- One of three seats under an ellipsometer's wafer chuck, each resting on a ball. This one must stop the chuck from turning about the fixed ball, 81 mm away, and leave the distance between the two balls free.
- Datum: floor of the seat's hole in the chuck, z = 0, counted toward the ball.
- Chuck: aluminium, hole Ø10, 6.8 mm deep, open downward.
- Ball: hardened steel, Ø3.5, centre at z 4.8. The Ø5.2 tip that holds it reaches up to z 4.45.
- Load: about 10 N (a 0.8 kg sample right above, and the seat's share of the chuck), plus 0.3 of the pull of a spring at the chuck's centre (stainless wire of 1.4 mm, coiled to Ø9.6 outside). The ball slides slightly whenever the chuck is tilted, by up to 0.53°.
- Greased contact; 30 a year.

To guide a ball sideways but not lengthwise takes a groove, here a 90° vee that is set to point at the fixed ball. The ball touches each flank at one point, and that decides the material. With 10 N on the ball each flank carries 10/√2 = 7 N, which on a radius of 1.75 mm presses with about 1,800 MPa. The spring comes on top: its wire would set at about 120 N, so it adds at most 0.3 × 120 = 36 N. With 46 N on the ball each flank carries 33 N, and the pressure is about 3,000 MPa. Aluminium or soft steel would dent and the level would wander, so the seat is of O1 tool steel, hardened to about 60 HRC, which bears some 4,000 MPa before the ball leaves a dent that matters.

The button is 4 mm thick, so its face stays 0.45 mm clear of the tip that holds the ball. The vee is 3.35 mm wide at the face, and the ball bears about 0.4 mm inside its edges. A round-bottomed slot, 1 mm wide, replaces the sharp root, from which a crack could start in the quench.

It is turned and grooved soft, then hardened and ground to Ø10.02 for a press fit. A 0.4 mm chamfer at the back leads it into the hole.

CAD program (CadQuery, mm):

```python
"""Vee seat."""

import math
import cadquery as cq

PRESS = 0.04
EDGE = 0.4
QUENCH_R = 0.5
CHUCK_T = 18
CHUCK_TOP = 188
CHUCK_Z = CHUCK_TOP - CHUCK_T
CHUCK_HOLLOW = 8
TILT_BALL_Z = 180
TILT_BALL = 3.5
SEAT_D, SEAT_T, SEAT_DEEP = 10, 4, 6.8
SEAT_Z = CHUCK_Z + CHUCK_HOLLOW + SEAT_DEEP
VEE_ROOT = SEAT_Z - TILT_BALL_Z - TILT_BALL / math.sqrt(2)


def outline(*points):
    """Half section of a turned piece through the points (diameter, z)."""
    return cq.Workplane("XZ").polyline([(d / 2, z) for d, z in points]).close()


def seat_blank(thickness):
    """A hardened button that is pressed into the chuck; z = 0 is its back."""
    d = SEAT_D + PRESS / 2
    return outline((0, 0), (d - 2 * EDGE, 0), (d, EDGE), (d, thickness), (0, thickness))


vee = (
    cq.Workplane("XZ", origin=(0, 0, VEE_ROOT))
    .polyline([(0, 0), (TILT_BALL, TILT_BALL), (-TILT_BALL, TILT_BALL)])
    .close()
    .extrude(SEAT_D, both=True)
)
quench = (
    cq.Workplane("XZ", origin=(0, 0, VEE_ROOT))
    .center(0, TILT_BALL / 2)
    .slot2D(TILT_BALL + 2 * QUENCH_R, 2 * QUENCH_R, 90)
    .extrude(SEAT_D, both=True)
)

seat = seat_blank(SEAT_T).revolve(360, (0, 0, 0), (0, 1, 0)).cut(vee).cut(quench)

result = seat
```
